Please design the tube that carries oil from a plunger up to the head of a hand tool and also ties the air cylinder to that head. Heights are from its bottom face, which sits on the cylinder's roof in a 29 mm spot face.

- A guide screws in from below: M20 × 1, thread from 1 to 9 mm, then a 14.3 mm nose ending at 12 mm. The nose backs a 9.5 × 2.5 O-ring and a 1.3 mm back-up ring, 14.4 mm outside.
- The 10 mm plunger rises to 100 mm.
- The head seats on a 14 × 18 × 1.5 copper ring at 109 mm and has an M14 × 1 thread. Nothing may reach more than 8 mm above 109.
- A trigger stops against the tube 9 mm from its axis, at about 100 mm.
- A grip stands on a shoulder at 19 mm.

Oil pressure is 27.4 MPa. We build 6,000 a year.

The foot needs a spanner and the rest must be round, so the tube is turned from 24 mm hexagon bar in C45. The hexagon's corners fit the spot face. Above 19 mm it is turned to 18 mm, which puts the surface where the trigger stops.

An 11 mm bore clears the plunger and runs to 101.5 mm. The wall is 3.5 mm, and the oil stresses it to 27.4 × (9² + 5.5²) / (9² − 5.5²) = 60 MPa. From there only a 5 mm passage goes on, because an 11 mm bore would leave under 1 mm inside the relief of the M14 thread.

The seal pocket is open from below, so it can be turned easily and the seal pushed in past a short cone. The guide then closes it. The threaded spigot is 7.5 mm long, inside the 8 mm allowed. Nickel plating keeps off rust.

CAD program (CadQuery, mm):

```python
"""Oil tube."""

from math import cos, radians, tan
import cadquery as cq

TUBE_THREAD = (14, 1)
GUIDE_THREAD = (20, 1)
RELIEF = 1.5
LEAD_IN = 1.5
HEAD_Z = 256
SEAL_W = 4.6
SEAL_DEPTH = 2.2
PORT_SEAT = 15.5
CYLINDER_TOP = 130
CYLINDER_ROOF = 5
PLUNGER_D = 10
GUIDE_HEX = 6
GUIDE_L = 23
TUBE_D, TUBE_BORE, TUBE_BORE_L, TUBE_SPIGOT, TUBE_PASSAGE, COPPER_T = 18, 11, 101.5, 7.5, 5, 1.5  # the spigot keeps within the 8 mm allowed above the shoulder that carries the copper ring
FOOT_AF, FOOT_L, FOOT_THREAD_L = 24, 19, 10
CEILING = CYLINDER_TOP - CYLINDER_ROOF
GUIDE_Z = CEILING - GUIDE_HEX
TUBE_L = HEAD_Z - PORT_SEAT - COPPER_T - CYLINDER_TOP
GLAND_AT, GLAND_D = GUIDE_Z + GUIDE_L - CYLINDER_TOP, PLUNGER_D + 2 * SEAL_DEPTH


def turned(*corners):
    """Revolves corners (diameter, z) about z."""
    points = [(d / 2, z) for d, z in corners]
    return cq.Workplane("XZ").polyline(points).close().revolve(360, (0, 0, 0), (0, 1, 0))


# A hexagon with its corners turned off at 30 degrees; its flats face y
face, wide = FOOT_AF - 0.1, 1.2 * FOOT_AF
deep = (wide - face) / 2 * tan(radians(30))
foot = (
    cq.Workplane("XY")
    .polygon(6, FOOT_AF / cos(radians(30)))
    .extrude(FOOT_L)
    .intersect(turned((0, 0), (face, 0), (wide, deep), (wide, FOOT_L - deep), (face, FOOT_L), (0, FOOT_L)))
)

# The shank, and a male thread with a relief at its shoulder
d, pitch = TUBE_THREAD
root = d - 1.5 * pitch
start, tip = TUBE_L + RELIEF, TUBE_L + TUBE_SPIGOT
shank = turned(
    (0, FOOT_L),
    (TUBE_D, FOOT_L),
    (TUBE_D, TUBE_L),
    (root, TUBE_L),
    (root, start),
    (d, start + 0.75 * pitch),
    (d, tip - 0.75 * pitch),
    (root, tip),
    (0, tip),
)

# The bore: a female thread with a relief at its floor, the seal's gland,
# a hole that ends in the drill's point, and the passage
socket_d = GUIDE_THREAD[0]
point = (TUBE_BORE - TUBE_PASSAGE) / 2 / tan(radians(140 / 2))
bore = turned(
    (0, 0),
    (socket_d, 0),
    (socket_d, FOOT_THREAD_L - RELIEF),
    (socket_d + 0.3, FOOT_THREAD_L - RELIEF),
    (socket_d + 0.3, FOOT_THREAD_L),
    (GLAND_D + 1, FOOT_THREAD_L),
    (GLAND_D, FOOT_THREAD_L + LEAD_IN),  # lead-in for the seal
    (GLAND_D, GLAND_AT + SEAL_W),
    (TUBE_BORE, GLAND_AT + SEAL_W),
    (TUBE_BORE, TUBE_BORE_L),
    (TUBE_PASSAGE, TUBE_BORE_L + point),
    (TUBE_PASSAGE, tip),
    (0, tip),
)

result = foot.union(shank).cut(bore)
```
